- Needed: 20,000 a year, to hold the rear end of a tubular landing leg under a spraying drone's right side rail.
- Datum: the rear M5 screw, on the rail's underside; x outward, y forward along the rail, z up, square to that face.
- Rail: 30 mm wide, centred on x 0. The second M5 screw is at y 26.
- Leg: tube 22 mm outside. The centre of its upper end is at (13.1, -44.4, -16.6), and it points up along (-0.14, 0.69, 0.71).
- An M5 bolt crosses the leg 28 mm below its end, along (0.99, 0.05, 0.15).
- Worst landing: 383 N upward at the foot, which bends the leg's end with 34 N m.
- Mud, water and crop chemicals.

The leg meets the rail at about 45° and leans sideways too, so a bent plate would need a second piece to grip the tube. A forging in 6061-T6 makes socket and flange in one.

I draw the die along the leg. The socket then comes out straight, and the flange simply lies aslant across it. Machining adds the bore, two flats and the holes; the piece is then anodised.

The socket is 50 mm deep and bored 22.3 mm. The 34 N m becomes a pair of side forces of about 34,000 / 33 = 1 kN near its ends. Its wall is about 3.3 mm at the mouth, and 2.9 mm at the two flats, 28 mm apart, that seat the cross bolt's head and nut.

The flange is 6 mm thick and 104 mm long. It reaches 30 mm outward at the back, because the leg lies outside the rail's centre, and narrows to 24 mm at its front end.

Its edges slant with the leg, so at the front its underside ends 6.4 mm behind its top. A 100 mm flange, whose top ends 10 mm in front of the front screw's centre, would leave only 10 - 6.4 = 3.6 mm underneath. An M5 cap screw's head is 8.5 mm across and would overhang there by 4.25 - 3.6 = 0.65 mm. So the top runs 14 mm past that centre: the underside reaches 14 - 6.4 = 7.6 mm, and the whole head is seated.

CAD program (build123d, mm):

```python
"""Rear right bracket. The origin is the centre of the leg's upper end, not the brief's datum; z points up the leg, x outward along the cross bolt."""

import functools
import math
from build123d import *

CLEAR = {3: 3.4, 4: 4.5, 5: 5.5, 6: 6.6, 8: 8.4}
CANT = 10
CORNER_X, REAR_BEAM, FRONT_BEAM = 180, (-286, 367), (228, 504)
RAIL_X = 140
RAIL_H = 45
CORNER_H = 68
BEAM_BOLTS = [(-97, -9), (-72, -9)]
RAIL_SEAT = 23.4
LEG_D = 22
SPLAY = 9
FOOT_X = 204
FOOT_T = 3
HEEL, TOE, REAR_RAKE, FRONT_RAKE, REAR_LEG, FRONT_LEG = -386, 420, 27, 12, 365, 439
SOCKET_L, SOCKET_D, SOCKET_FLATS, LEG_BOLT_Z, BRACKET_T = 50, 29, 28, -28, 6
REAR_BRACKET_SCREWS, NOSE_BOLTS = [(0, -168), (0, -142)], [(96, 62), (96, 128)]
LEG_PLAY = 0.3


def point(frame, x=0, y=0, z=0):
    return (frame * Pos(x, y, z)).position


def slope(degrees):
    return math.tan(math.radians(degrees))


SIDES = (1, -1)
rear_beam, front_beam = (Pos(0, *at) * Rot(-CANT, 0, 0) for at in (REAR_BEAM, FRONT_BEAM))
rail_run = point(front_beam, y=-RAIL_SEAT) - point(rear_beam, y=RAIL_SEAT)
RAIL_RISE = math.degrees(math.atan2(rail_run.Z, rail_run.Y))
deck = Pos(point(rear_beam, y=RAIL_SEAT) + rail_run / 2) * Rot(RAIL_RISE, 0, 0)
rails = [deck * Pos(s * RAIL_X, 0, 0) for s in SIDES]
FOOT_Z = LEG_D / 2 + FOOT_T
loops = [Pos(s * FOOT_X, 0, FOOT_Z) * Rot(0, -s * SPLAY, 0) * Plane.YZ.location for s in SIDES]
legs_in_loop = [Pos(y, 0, 0) * Rot(0, 0, rake) * Pos(0, length, 0) * Plane.ZX.location
                for y, rake, length in ((HEEL, -REAR_RAKE, REAR_LEG), (TOE, FRONT_RAKE, FRONT_LEG))]
legs = [loop * leg for loop in loops for leg in legs_in_loop]
belly = front_beam * Pos(0, 0, -CORNER_H / 2)
bracket_seats = [Plane(legs[0].inverse() * rails[0] * Pos(0, 0, -RAIL_H / 2)), Plane(legs[1].inverse() * belly)]


def outline(points, r=0):
    with BuildSketch() as sketch:
        with BuildLine():
            Polyline(*points, close=True)
        make_face()
        if r:
            fillet(sketch.vertices(), r)
    return sketch.sketch


def oblong(w, h, r=0, places=((0, 0),)):
    with BuildSketch() as sketch:
        with Locations(*places):
            RectangleRounded(w, h, r) if r else Rectangle(w, h)
    return sketch.sketch


def discs(d, places=((0, 0),)):
    with BuildSketch() as sketch:
        with Locations(*places):
            Circle(d / 2)
    return sketch.sketch


def pad(sketch, z0, z1, draft=0, on=Plane.XY, mode=Mode.ADD):
    """Extrudes a sketch on a plane from z0 to z1; with draft it narrows toward z1."""
    solids = extrude(sketch, abs(z1 - z0), dir=(0, 0, 1), mode=Mode.PRIVATE).solids()
    if draft:
        solids = [s.draft(s.faces() - s.faces().filter_by(Plane.XY), Plane.XY, draft) for s in solids]
    add([on.offset(z0).location * (s if z1 > z0 else s.mirror(Plane.XY)) for s in solids], mode=mode)


def pocket(sketch, z0, z1, draft=0, on=Plane.XY):
    pad(sketch, z0, z1, draft, on, Mode.SUBTRACT)


def holes(d, places, z0, z1, on=Plane.XY):
    pocket(discs(d, places), z0, z1, on=on)


def spun(profile, on=Plane.XY, mode=Mode.ADD):
    """Revolves a profile of (radius, z) about a plane's normal; a third number rounds that corner."""
    with BuildSketch() as sketch:
        add(outline([p[:2] for p in profile]))
        for r, z, *corner in profile:
            if corner:
                fillet(sketch.vertices().sort_by_distance((r, z, 0))[0], corner[0])
    add(on.location * revolve(Plane.XZ * sketch.sketch, Axis.Z, mode=Mode.PRIVATE), mode=mode)


BRACKET_PLANS = [[(-14, -232), (30, -232), (30, -178), (10, -128), (-14, -128)], [(72, -14), (140, -14), (156, 100), (156, 138), (84, 138), (72, 30)]]
BRACKET_RIBS = [[], [(132, -8), (88, 96)]]


@functools.cache
def bracket_forging(k):
    """A socket for a leg under a flange, all drawn along the leg: k = 0 at the rear, 1 at the front, where it is ribbed and also carries the nose."""
    seat = bracket_seats[k]
    drop = BRACKET_T / seat.z_dir.Z
    plan = outline(BRACKET_PLANS[k], 8).face()
    with BuildPart() as piece:
        spun([(0, -SOCKET_L), (SOCKET_D / 2, -SOCKET_L, 1), (SOCKET_D / 2 + 2 * SOCKET_L * slope(2), SOCKET_L), (0, SOCKET_L)])
        for end in BRACKET_RIBS[k]:
            tip = seat.from_local_coords(end) - Vector(0, 0, drop - 1)
            reach, along = math.hypot(tip.X, tip.Y), Rot(0, 0, math.degrees(math.atan2(tip.Y, tip.X)))
            with BuildPart() as rib:
                pad(outline([(-1.4, -SOCKET_L), (1.4, -SOCKET_L), (6.4, 90), (-6.4, 90)]), 0, reach, on=Plane(along * Plane.YZ.location))
                pad(outline([(0, 2 - SOCKET_L), (reach, tip.Z), (reach, 90), (0, 90)]), -8, 8,
                    on=Plane(along * Plane.XZ.location), mode=Mode.INTERSECT)
        split(bisect_by=seat.offset(-1), keep=Keep.BOTTOM)
        loft([seat * plan, Pos(0, 0, -drop) * (seat * Face(plan.outer_wire().offset_2d(-0.5)))], ruled=True)
    return piece.part


BRACKET_HOLES = [[(CLEAR[5], REAR_BRACKET_SCREWS)], [(CLEAR[6], [(CORNER_X + x, -y) for x, y in BEAM_BOLTS]), (5, NOSE_BOLTS)]]


@functools.cache
def leg_bracket(k):
    with BuildPart() as piece:
        add(bracket_forging(k))
        holes(LEG_D + LEG_PLAY, [(0, 0)], -SOCKET_L, 0)
        pocket(oblong(10, 30, places=[(s * (SOCKET_FLATS / 2 + 5), 0) for s in SIDES]), -SOCKET_L, LEG_BOLT_Z + 8)
        holes(CLEAR[5], [(0, LEG_BOLT_Z)], -SOCKET_D / 2, SOCKET_D / 2, on=Plane.YZ)
        for d, places in BRACKET_HOLES[k]:
            holes(d, places, 0, -BRACKET_T - 1, on=bracket_seats[k])
    return piece.part


result = leg_bracket(0)
```
